- Covers the middle of the open rear of a lifting mast, in front of a moving chain.
- Datum: the mast's centreline and its rear face; heights from the deck.
- The opening is 90 mm wide and the mast ends 1,814 mm up.
- Two carriage arms run through it over nearly the full height, with inner faces 36.5 mm either side of centre. The cover can only be held at its ends.
- A tie plate crosses the rear face at each end, 34 and 1,790 mm up, with M5 screws 12 mm either side of centre.
- Screw heads on the carriage pass 4 mm inside the rear face.
- The chain runs on the centreline, about 20 mm inside the rear face.
- Greased sliding pads run nearby; the grease is renewed through the gaps.
- 300 a year.

The arms fix the width: 68 mm leaves 2.5 mm on each side. The screw heads fix the thickness. With its outside flush with the mast's rear face, a 2 mm strip clears them by 2 mm. It is 1,807 mm long, starts 3 mm above the deck and ends 4 mm below the mast's top.

Stainless 304 stays bare, so there is no paint for the passing arms to scrape or for grease and wiping to lift. Four 6.4 mm holes take pressed-in M5 nuts, because nobody can hold a loose nut inside the mast.

Between its ends 1,756 mm of strip hangs free, and a hand can press it inward. That is the price of letting the arms pass on both sides. By itself the strip is a cover and no safe guard: the gap on each side is 11 mm wide, which lets a finger in, and the chain runs about 30 mm away, where ISO 13857 asks for 100 mm. The mast's designer is therefore asked for a brush along each gap, 1,720 mm long, which fills the space between the tie plates. Its holder sits on the mast's rear face, 5 mm back from the edge, and is at most 5 mm thick, screw heads included, because the carriage's top cover passes 8 mm behind that face. Nothing of its fixing may stand out inside the mast, where the carriage's wheels run. Stiff bristles 20 mm long cross those 5 mm and the 11 mm gap and lie 4 mm over the strip; the arms part them as they pass. The mast still lacks these brushes, and no strip is to be made before it has them.

Bristles and strip still yield to a determined hand, so the strip also carries a sign against reaching in, and the pads are greased only with the machine switched off. The sign is an oil-resistant label 50 mm wide on the strip's outside, 900 mm above the deck, where the carriage hides it at neither end of its travel. Laser cutting gives the outline and holes together, and the long edges are broken afterwards on a router.

CAD program (build123d, mm):

```python
"""Mast strip, drawn flat: x from the mast's centreline, y up from the floor (the deck is at 236), z from the strip's inner face out to the mast's rear face at 2."""

from build123d import *

SIDES = (-1, 1)
DECK_TOP = 236
FOOT_T, MAST_TOP = 10, 2050
MAST_Z = DECK_TOP + FOOT_T
STRIP_HALF = 34  # the brushes asked for on the mast are to lie 4 over each long edge
STRIP_T = 2
TIE_YS = (12, 62)
TIE_ZS = (MAST_Z + 24, MAST_TOP - 24)
CLINCH_HOLE = 6.4


def holes(d, *centres):
    with Locations(*centres):
        Circle(d / 2, mode=Mode.SUBTRACT)


def panel(xs, ys, radius=0, mode=Mode.ADD):
    """A rectangle between two x and two y."""
    with Locations((sum(xs) / 2, sum(ys) / 2)):
        size = abs(xs[1] - xs[0]), abs(ys[1] - ys[0])
        RectangleRounded(*size, radius, mode=mode) if radius else Rectangle(*size, mode=mode)


with BuildPart() as strip:
    with BuildSketch():
        panel((-STRIP_HALF, STRIP_HALF), (DECK_TOP + 3, MAST_TOP - 4), 3)
        holes(CLINCH_HOLE, *((s * TIE_YS[0], z) for s in SIDES for z in TIE_ZS))
    extrude(amount=STRIP_T)  # the sign against reaching in is stuck on the outer face, 900 above the deck

result = strip.part
```
